We need a carrier for the motor that turns the seed rod. Datum: the seed rod's axis, at the height of the motor's mounting face; x runs toward the motor, z up.

The pulling head has a flat side at x 53, with M8 threads at y ±36, z −16. The motor's axis is at x 147, and must shift by 3 mm either way to tighten the belt. The motor hangs below its face: 4 kg, 104 mm across, with holes for M6 on an 88 mm square. Its gearhead, 60 mm across, points up through the carrier. The belt runs 70 mm above the face and pulls with up to 110 N.

The head creeps up and down with all this. Dry room, 20 a year.

The motor's weight is small; the belt matters more, because a bracket that tips slackens it. I mill an angle from one block of mild steel, so that plate and foot are square without welding.

The plate is 12 mm thick and up to 112 mm wide. It is weakest beside the gearhead's hole, where 51 mm of width remains. The belt bends it there with 110 x 64 = 7,000 N mm, so stress is 7,000 / (51 x 12² / 6) = 6 MPa.

Everything that moves with the motor is a slot: one 61 mm wide for the gearhead and four of 6.6 mm for the screws, each with 6 mm of travel along x. The belt is tightened by sliding the motor, so no idler is needed.

The foot is 96 mm wide and 10 mm thick. It hangs 28 mm down beside the motor, with two 9 mm holes for the M8 screws.

The part in CadQuery (millimetres):

```python
"""Motor bracket. Its origin is the middle of the motor's face; the motor slides in the slots to tighten the belt."""

import cadquery as cq


def grid(us, vs):
    return [(u, v) for u in us for v in vs]


def about(middle, half):
    return middle - half, middle + half


CLEAR = {4: 4.5, 5: 5.5, 6: 6.6, 8: 9, 10: 11, 12: 13.5, 16: 17.5}
HEAD_X = 53
GEARHEAD_ROOM = 61
SPIN_MOTOR_X = 147
SPIN_MOTOR_Z = 1945
BRACKET_T = 12
MOTOR_SCREWS, BRACKET_SCREWS = grid(about(0, 44), about(0, 44)), grid(about(0, 36), (SPIN_MOTOR_Z - 16,))
BELT_TAKE_UP = 6

root = HEAD_X - SPIN_MOTOR_X
flange = cq.Workplane("XY", origin=(root, 0, -28)).box(10, 96, 28, centered=(False, True, False))
screw_holes = (
    cq.Workplane("YZ", origin=(root, 0, 0))
    .pushPoints([(y, z - SPIN_MOTOR_Z) for y, z in BRACKET_SCREWS])
    .circle(CLEAR[8] / 2)
    .extrude(10)
)

bracket = (
    cq.Workplane("XY")
    .polyline([(root, -48), (-30, -56), (48, -56), (88, -8), (88, 8), (48, 56), (-30, 56), (root, 48)])
    .close()
    .extrude(BRACKET_T)
    .union(flange)
    .pushPoints([(0, 0)])
    .slot2D(BELT_TAKE_UP + GEARHEAD_ROOM, GEARHEAD_ROOM)
    .cutBlind(BRACKET_T)
    .pushPoints(MOTOR_SCREWS)
    .slot2D(BELT_TAKE_UP + CLEAR[6], CLEAR[6])
    .cutBlind(BRACKET_T)
    .cut(screw_holes)
)

result = bracket
```
